In the chassis of a breaker truck, a sliding lock blade passes under the wires of two position switches. This part keeps the wires off the blade.

Datum: x from the truck's middle, y from the front face of its beam, heights from the upper face of the chassis floor, in mm.

- Blade: 7 to 10 high, x 164 to 210, reaching back to y 244. From there it slides forward by 200, and at the rear position also 17 toward the middle.
- Wires: a bundle up to 9 thick, tied to two self-adhesive mounts, 19 x 19, centred on x 204, y 143 and x 170, y 215.
- Chassis floor: steel, free for a foot from x 212 to 244.
- Room: rod guides stand at y 110 and 272; the breaker's floor is 43 up.
- Load: 50 N from a thumb pressing a mount on. The blade must stay free.
- 800 a year, indoors.

The wires need a table above the blade, and the floor is free on one side of it only. That gives a Z: a foot on the floor, a short web beside the blade and a shelf reaching over it. It is laser cut from 1.5 mm S235, folded twice, welded to the chassis and plated with it.

The shelf's underside is 13 mm up, 3 mm above the blade, and the web stands 7 mm beside it. The shelf reaches in to x = 158, just past the inner mount, whose edge is at 160.5. From y = 128 to 246 it holds both mounts and ends 2 mm behind the blade's tip.

Thin sheet is stiff enough. A thumb on the inner mount presses 47 mm out from the web, which is 13 mm high. The shelf is 118 mm long, so its second moment is 33 mm⁴, and it gives by 50 x 47² x (47/3 + 13) / (210,000 x 33) = 0.5 mm of the 3 mm.

The part in FreeCAD (millimetres):

```python
"""Loom shelf. Carries the truck's loom over the right lock blade.

x and y are as in the brief; z = 0 is the ground under the wheel flanges, 7 below the upper face of the chassis floor.
"""

import math
import FreeCAD as App
import Part
from FreeCAD import Vector

RAIL_Z = 4
TRUCK_T = 3
SHELF_X, SHELF_YS, SHELF_Z, SHELF_T = (158, 217), (128, 246), 21.5, 1.5


def arm(centre, length, angle):
    return Vector(centre[0] + length * math.cos(math.radians(angle)), SHELF_YS[0], centre[1] + length * math.sin(math.radians(angle)))


def bend(centre, radius, start, end):
    """Start, middle and end of the arc of a bend."""
    return [arm(centre, radius, angle) for angle in (start, (start + end) / 2, end)]


def outline(*corners):
    """A closed outline of single points and arcs of three points."""
    edges = []
    for here, following in zip(corners, corners[1:] + corners[:1]):
        if len(here) == 3:
            edges.append(Part.Arc(*here).toShape())
        edges.append(Part.LineSegment(here[-1], following[0]).toShape())
    return Part.Face(Part.Wire(edges))


(edge, web), floor = SHELF_X, RAIL_Z + TRUCK_T
# the inside radius is one thickness
inner, outer = SHELF_T, 2 * SHELF_T
upper = (web - inner, SHELF_Z - outer)
lower = (web + outer, floor + outer)

section = outline(
    [Vector(edge, SHELF_YS[0], SHELF_Z - SHELF_T)],
    bend(upper, inner, 90, 0),
    bend(lower, outer, 180, 270),
    [Vector(web + 18, SHELF_YS[0], floor)],
    [Vector(web + 18, SHELF_YS[0], floor + SHELF_T)],
    bend(lower, inner, 270, 180),
    bend(upper, outer, 0, 90),
    [Vector(edge, SHELF_YS[0], SHELF_Z)],
)
shelf = section.extrude(Vector(0, SHELF_YS[1] - SHELF_YS[0], 0))

result = shelf
Part.show(result)
```
